- Closes a wheel drive's gear case, holds one bearing of each of two shafts, and carries the motor outside.
- Coordinates from the wheel's axis, x toward the motor; depths from the joint with the case.
- Bearings: 42 x 12 mm at x = 0, with 2 kN; 32 x 10 mm at x = 71, with 1.4 kN. Both end flush with the joint and need 0.2 mm of end float; their inner rings must turn free.
- Motor at x = 122: flange 100 mm, which covers two of the case screws; pilot 69.96 mm, 3 mm high; four M5 screws on a 90 mm circle, at 45°, reaching 11 mm in. Its 21.6 mm pinion enters the case.
- Case threads, M5: (-55, ±55), (45, ±58), (125, ±44). Dowels, 4 mm: (-36, 61), (100, -51).
- The case's rim spans x = -72 to 161, 140 mm wide at the wheel end.
- Grease must stay in. The joint is bedded in flange sealant, the motor's front bearing has contact seals, and the screws of lid and motor are set with medium threadlocker.

Gear mesh depends on where three axes lie, so I mill the lid from 6061 plate and bore both bearing seats and the dowel holes in the first set-up. The motor's pilot is on the other face and takes a second one; its position to the seats needs checking.

Thickness is 18 mm. The larger seat is 12.2 mm deep, bearing plus float, and a 35 mm relief goes 1 mm further to free the inner ring. That leaves 4.8 mm of closed floor, so no grease escapes there. The smaller seat is made the same way.

In plan the motor's 70 mm pilot just meets the smaller seat, but it is cut only 3.5 mm into the opposite face, so metal remains between them. A 30 mm port lets the pinion through.

The motor's screws have threads through the full plate. The two nearer the wheel open into the gears' room, so there the threadlocker must also seal the thread. The six case screws sit in counterbores 5.5 mm deep. The outline tapers from 140 to 100 mm toward the motor.

CAD program (CadQuery, mm):

```python
"""Gear lid. z = 0 is the motor's face; the joint with the case is at z = 18."""

import cadquery as cq

CLEAR = {3: 3.4, 4: 4.5, 5: 5.5, 6: 6.6, 8: 9, 10: 11}  # clearance holes, ISO 273 medium
LEAD, TIGHT, FLOAT = 0.5, 0.01, 0.2  # every lead-in chamfer; the interference of bearing rings; a shaft's end float
PILOT_D = 70
MOTOR_PCD = 90
PILOT_H = 3
B6004 = (20, 42, 12)
B6201 = (12, 32, 10)
LID_T = 18
COUNTER_X = 71
MOTOR_X = 122
CASE_H = 140
LID_HALF = [(-72, -CASE_H / 2, 24), (55, -CASE_H / 2, 40), (161, -50, 12)]
LID_SCREWS = [(x, s * y) for x, y in ((-55, 55), (45, 58), (125, 44)) for s in (1, -1)]
LID_DOWELS, LID_COUNTERBORE, LID_PORT = [(-36, 61), (100, -51)], (10, 5.5), 30


def seat(d, depth):
    """A round cutter, down from z = 0, with a lead-in at the mouth."""
    r = d / 2
    profile = [(0, 0), (r + LEAD, 0), (r, -LEAD), (r, -depth), (0, -depth)]
    return cq.Workplane("XZ").polyline(profile).close().revolve(360, (0, 0, 0), (0, 1, 0))


LID_SEATS, RELIEF = [(x, (bore, d, width + FLOAT)) for x, (bore, d, width) in ((0, B6004), (COUNTER_X, B6201))], 7  # the relief clears the inner rings
DOWEL_DEPTH = 9
PILOT_DEPTH = PILOT_H + 0.5

half = [(x, y) for x, y, _ in LID_HALF]
part = (
    cq.Workplane("XY")
    .polyline(half + [(x, -y) for x, y in reversed(half)])
    .close()
    .extrude(LID_T)
)
for x, y, radius in LID_HALF:
    corners = cq.selectors.BoxSelector((x - 1, y - 1, -1), (x + 1, -y + 1, LID_T + 1))
    part = part.edges("|Z").edges(corners).fillet(radius)

# screw holes, counterbored from the motor's side
part = (
    part.faces("<Z")
    .workplane(origin=(0, 0, 0))
    .pushPoints(LID_SCREWS)
    .cboreHole(CLEAR[5], *LID_COUNTERBORE)
)

# the motor's port, pilot and screws
part = (
    part.faces(">Z")
    .workplane(origin=(MOTOR_X, 0, LID_T))
    .hole(LID_PORT)
    .polarArray(MOTOR_PCD / 2, 45, 360, 4)
    .hole(5)
)
part = part.cut(seat(PILOT_D, PILOT_DEPTH).rotate((0, 0, 0), (1, 0, 0), 180).translate((MOTOR_X, 0, 0)))

# bearing seats and their reliefs
for x, (_, d, width) in LID_SEATS:
    relief = cq.Workplane("XY", origin=(x, 0, LID_T)).circle((d - RELIEF) / 2).extrude(-(width + 1))
    part = part.cut(seat(d - TIGHT, width).translate((x, 0, LID_T))).cut(relief)

for x, y in LID_DOWELS:
    part = part.cut(seat(4.02, DOWEL_DEPTH).translate((x, y, LID_T)))

result = part
```
